Please design the outer tube of a driven conveyor roller. Boxes ride on it, so it is 50 mm outside and 260 mm long. Measure from the cable end.

- End cap, at 0: spigot 47.96 mm over the first 9 mm, then 47.81 mm to a depth of 21 mm.
- Driver, which turns the tube: a 47.81 mm band from 199 to 216 mm, then a 47 mm skirt to 222 mm. It goes in from the far end and must stop at 199 mm by itself.
- Pulley, at 260: spigot 47.96 mm, 21 mm long.
- A stationary motor unit, 45 mm across, lies between cap and driver.

Goods press with up to 640 N anywhere along the tube. The driver puts in 2.8 N m. Expect dust, splashes and knocks from boxes. We need 50,000 a year.

Drawn mild steel tube, 50 x 1.4 mm, needs only facing, boring and zinc plating. With 640 N at mid-length the stress is 640 × 260 / 4 / 2,526 mm³ = 16.5 MPa.

The 47.2 mm bore clears the motor unit by 1.1 mm. Each end is bored in two steps, 47.9 mm outside and 47.75 mm further in, so each mating band has 0.06 mm of interference. The driver's 47.81 mm band slides freely through the 47.9 mm bore and grips only in its own seat. It stops on the ledge at 199 mm, where the bore drops to 47.2 mm. Short 5° cones join the steps, so nothing catches on the way in.

Friction is enough for the torque. At only 1 MPa of grip, the driver's seat holds 0.12 × π × 47.75 × 17 × 23.9 = 7.3 N m. The wall left at the outer seats is 1.05 mm. The ends have 0.3 mm chamfers.

The part in CadQuery (millimetres):

```python
"""Tube."""

import math
import cadquery as cq

STEP = 0.15  # between two seats in line: the inner piece or band passes the outer seat freely
RAMP = 5
TUBE_D, TUBE_WALL, TUBE_L = 50, 1.4, 260
TUBE_SEAT = 47.9
INNER_SEAT = TUBE_SEAT - STEP  # of the driver, and of the cap's inner band
CAP_L = 21
CAP_STROKE = 9  # both bands grip over this last way only: the driving cushion is in its socket by then
CUSHION_L = 15
END_PLAY = 1  # behind the driving cushion: the motor unit is never clamped lengthwise
DRIVER_SOCKET = 14
DRIVER_L = 23
DRIVE_HUB_X = 197
DRIVER_X = DRIVE_HUB_X + CUSHION_L + END_PLAY - DRIVER_SOCKET

ramp_l = STEP / 2 / math.tan(math.radians(RAMP))
bore_r = TUBE_D / 2 - TUBE_WALL
cap_ramp = CAP_L - CAP_STROKE
driver_ramp = DRIVER_X + DRIVER_L

result = (
    cq.Workplane("XZ")
    .polyline([
        (TUBE_D / 2, 0),
        (TUBE_D / 2, TUBE_L),
        (TUBE_SEAT / 2, TUBE_L),
        (TUBE_SEAT / 2, driver_ramp),
        (INNER_SEAT / 2, driver_ramp - ramp_l),
        (INNER_SEAT / 2, DRIVER_X),
        (bore_r, DRIVER_X),
        (bore_r, CAP_L + 1),
        (INNER_SEAT / 2, CAP_L + 1),
        (INNER_SEAT / 2, cap_ramp + ramp_l),
        (TUBE_SEAT / 2, cap_ramp),
        (TUBE_SEAT / 2, 0),
    ])
    .close()
    .revolve(360, (0, 0, 0), (0, 1, 0))
    .faces("<Z or >Z")
    .edges()
    .chamfer(0.3)
)
```
